A survey boat has a vertical instrument tube through its hull, open to the water below. Please design the piece that centres the tube's foot on the inside of the bottom and helps to seal it there.

The tube is ABS, 194 mm outside and 190 mm inside, and its mitred foot stands on the hull round a 190 mm hole. The hull is ABS too. Its floor is flat for 110 mm each side of the tube's axis and falls 1.5° toward the bow, while the tube stands upright. The tube is lowered in from above, with wet adhesive on the joint.

Allow for 200 N sideways at the foot, from a knock on the instrument. The joint is always under water. 200 a year.

Tube and hull are both ABS, so a ring of the same plastic bonds with the same adhesive and swells and shrinks with them. It is flat, so it is routed from 5 mm sheet, and a chamfer cutter breaks the bore's edge in the same set-up. It must not be laser-cut: ABS melts and chars at the edge that is to be bonded, and its fumes contain hydrogen cyanide.

The bore is 194.3 mm, a bond line of 0.15 mm round the tube. The ring lies on the sloping floor while the tube is upright; over 5 mm of thickness the 1.5° amounts to 0.13 mm, which the bond line absorbs, so the bore can be cut square.

At 214 mm outside the ring stays on the flat floor and has a foot nearly 10 mm wide. That gives about 6,300 mm² of bond to the hull, and 200 N sideways is only 0.03 MPa on it. A 1.5 mm chamfer on the upper edge of the bore leads the tube in and holds a fillet of adhesive.

CAD program (FreeCAD, mm):

```python
"""Well collar."""

import FreeCAD as App
import Part
from FreeCAD import Vector

GLUE = 0.15  # bond line of flat and cut faces
WELL_BORE = 190
WELL_WALL = 2
COLLAR_R = 107
COLLAR_T = 5
COLLAR_LEAD = 1.5
SOCKET_R = WELL_BORE / 2 + WELL_WALL + GLUE

socket = Part.makeCylinder(COLLAR_R, COLLAR_T)
socket = socket.cut(Part.makeCylinder(SOCKET_R, 4 * COLLAR_T, Vector(0, 0, -2 * COLLAR_T)))
rim = [
    e
    for e in socket.Edges
    if isinstance(e.Curve, Part.Circle)
    and abs(e.Curve.Radius - SOCKET_R) < 1e-4
    and abs(e.CenterOfMass.z - COLLAR_T) < 1e-4
]
socket = socket.makeChamfer(COLLAR_LEAD, rim)

result = socket
Part.show(result)
```
